A flat cable carries power across a joint that turns 152 degrees each way. It lies coiled between a turning spool and a fixed housing; this part is the housing.

Datum: joint axis, top of the fixed deck z = 0, mm.

- Cable: 5 wide, 0.25 thick, 296 long in the coil, standing on edge. Its fixed end rises through the deck at (0, -15.6).
- Spool: core 20 diameter, lower end at z = 1.2; flange 34.6 diameter, underside at z = 6.2. It goes on after the housing.
- A 16 mm servo horn turns on the axis, through the deck.
- A turning skirt of 36 mm bore surrounds everything above z = 0.5.
- Deck: 2 thick, with 3 mm holes at (±14.5, 0).
- The housing must not turn with the cable, and the cable must slide on it freely for years without grease.
- Quantity: 1,200 a year.

Acetal lets the cable slide without grease and moulds well in thin walls. The case is a shallow cup, 35 mm across, which leaves 0.5 mm to the turning skirt. With a 1 mm wall its inside is 33 mm, so the coil has 6.5 mm of radial room round the 20 mm core.

The floor is 0.8 mm thick and stays 0.4 mm under the spool's core. The wall ends 0.4 mm under the spool's flange, which closes the cup, so the cable standing on edge cannot climb out.

Two tapered pegs, 1.8 mm long, drop into the deck's holes and stop it turning. It needs no screws: the spool above lets it rise by only 0.4 mm, too little for the pegs to leave their holes. The 17.5 mm centre hole clears the horn, and a slot of 5.6 x 1.2 mm lets the cable in from below.

The model, in build123d:

```python
"""Coil case, drawn where it sits in the stand: the deck's top, the brief's z = 0, is at z = 55 here."""

from math import radians, tan
from build123d import *

DRAFT = 0.6
WALL = 2
PLAY = 0.1
DECK_Z = 53
DECK_TOP = DECK_Z + WALL
RIBBON_W = 5
CASE_D, CASE_WALL, CASE_FLOOR, CASE_HOLE, CASE_PEG_D = 35, 1, 0.8, 17.5, 2.8
RIBBON_Z = DECK_TOP + CASE_FLOOR
CASE_PEGS, CASE_SLOT, CASE_SLOT_Y = [(14.5, 0), (-14.5, 0)], (5.6, 1.2), -15.6
DOWN = (0, 0, -1)
ON_FLOOR = (Align.CENTER, Align.CENTER, Align.MIN)


def level(z):
    return Plane.XY.offset(z)


def outline(plane, corners):
    with BuildSketch(plane) as sketch:
        with BuildLine():
            Polyline(*corners, close=True)
        make_face()
    return sketch.sketch


def rounded(plane, spots, width, height, radius=0):
    with BuildSketch(plane) as sketch:
        with Locations(*spots):
            RectangleRounded(width, height, radius) if radius else Rectangle(width, height)
    return sketch.sketch


def turned(corners, mode=Mode.ADD):
    """Revolves a half section of (radius, z) about Z."""
    revolve(outline(Plane.XZ, corners), Axis.Z, mode=mode)


def bosses(roots, way, d, length, angle=DRAFT, mode=Mode.ADD):
    """Round posts of diameter d at their roots."""
    with Locations(*[Plane(root, z_dir=way).location for root in roots]):
        if angle:
            Cone(d / 2, d / 2 - length * tan(radians(angle)), length, align=ON_FLOOR, mode=mode)
        else:
            Cylinder(d / 2, length, align=ON_FLOOR, mode=mode)


def at_z(spots, z):
    return [(x, y, z) for x, y in spots]


outer, inner, top = CASE_D / 2, CASE_D / 2 - CASE_WALL, RIBBON_Z + RIBBON_W
with BuildPart() as case:
    turned([(CASE_HOLE / 2, DECK_TOP), (outer - PLAY, DECK_TOP), (outer, top), (inner, top), (inner - PLAY, RIBBON_Z), (CASE_HOLE / 2, RIBBON_Z)])
    bosses(at_z(CASE_PEGS, DECK_TOP), DOWN, CASE_PEG_D, WALL - 2 * PLAY, 3)
    extrude(rounded(level(DECK_TOP), [(0, CASE_SLOT_Y)], *CASE_SLOT, 0.5), CASE_FLOOR, mode=Mode.SUBTRACT)

result = case.part
```
